- Passes the push of a hand lever to the ball of an air valve, in the handle of an air hammer.
- Depths from the floor of the lever's slot, all on one axis. Guide: a reamed 5.00 mm bore down to 38 mm.
- Below it: an 8 mm throat that carries all the tool's air, with the valve's ball under it. The ball's top is at 62.8 mm when shut.
- Lever: its steel underside rests 3.8 mm above the floor and pushes 3.7 mm down, sliding slightly as it turns.
- Push: 36 N to open against 6.3 bar.
- The guide has no seal, so leakage past the pin must stay small. The air carries oil mist; grit can reach the top.
- 3,000 a year.

The pin is its own seal, so fit and hardness decide it. It is O1 tool steel, with the ends turned on a sawn length, hardened to 56 HRC and centreless ground to 4.96 mm. That leaves 0.04 mm of clearance over a long guide.

Ball and lever fix the length at 66.6 mm. Fully pressed, the head is practically level with the slot's floor.

The lower 28 mm is only 3 mm thick, because it stands in the throat: 43 of the throat's 50 mm² stay open, where the full diameter would leave 31. The thick part just reaches the guide's lower end at full press, so it never blocks the air. The thin end carries 36 / 7.1 = 5 MPa.

A 0.8 mm chamfer at the top keeps the lever from catching an edge. The tip has a 0.5 mm chamfer, to spare the ball.

The part in FreeCAD (millimetres):

```python
"""Throttle pin, upright, with its tip on the ball at z = 0.

The handle's heights count up from its lower end, where the slot's floor is at 145; TOE and HEEL count from the lever's pivot.
"""

import FreeCAD as App
import Part
from FreeCAD import Vector
from math import radians, sqrt, tan

SEAT_POINT = 140
EDGE = 0.5  # chamfer on small edges
THROTTLE_X = -58
THROTTLE_BORE_D = 18.5
THROTTLE_BORE_TOP = 79
THROAT_D = 8
GUIDE_D = 5
PIVOT_X = 52
PIVOT_Z = 158
TOE, HEEL = (-118, -9), (0, -11.5)  # ends of the milled underside; the toe stops on the floor of the slot
BALL_D = 14  # polyurethane
PIN_D, PIN_TIP_D, PIN_TIP_L, PIN_CHAMFER = GUIDE_D - 0.04, 3, 28, 0.8
BALL_SEAT_Z = THROTTLE_BORE_TOP + (THROTTLE_BORE_D - THROAT_D) / 2 / tan(radians(SEAT_POINT / 2))
BALL_Z = BALL_SEAT_Z - sqrt(BALL_D**2 - THROAT_D**2) / 2
UNDERSIDE_SLOPE = (HEEL[1] - TOE[1]) / (HEEL[0] - TOE[0])
PIN_ARM = PIVOT_X - THROTTLE_X
PIN_L = PIVOT_Z + TOE[1] + UNDERSIDE_SLOPE * (-PIN_ARM - TOE[0] + PIN_D / 2 - PIN_CHAMFER) - BALL_Z - BALL_D / 2

profile = [
    Vector(0, 0, 0),
    Vector(PIN_TIP_D / 2 - EDGE, 0, 0),
    Vector(PIN_TIP_D / 2, 0, EDGE),
    Vector(PIN_TIP_D / 2, 0, PIN_TIP_L - 1),
    Vector(PIN_D / 2, 0, PIN_TIP_L),
    Vector(PIN_D / 2, 0, PIN_L - PIN_CHAMFER),
    Vector(PIN_D / 2 - PIN_CHAMFER, 0, PIN_L),
    Vector(0, 0, PIN_L),
    Vector(0, 0, 0),
]

result = Part.Face(Part.makePolygon(profile)).revolve(Vector(0, 0, 0), Vector(0, 0, 1), 360)
Part.show(result)
```
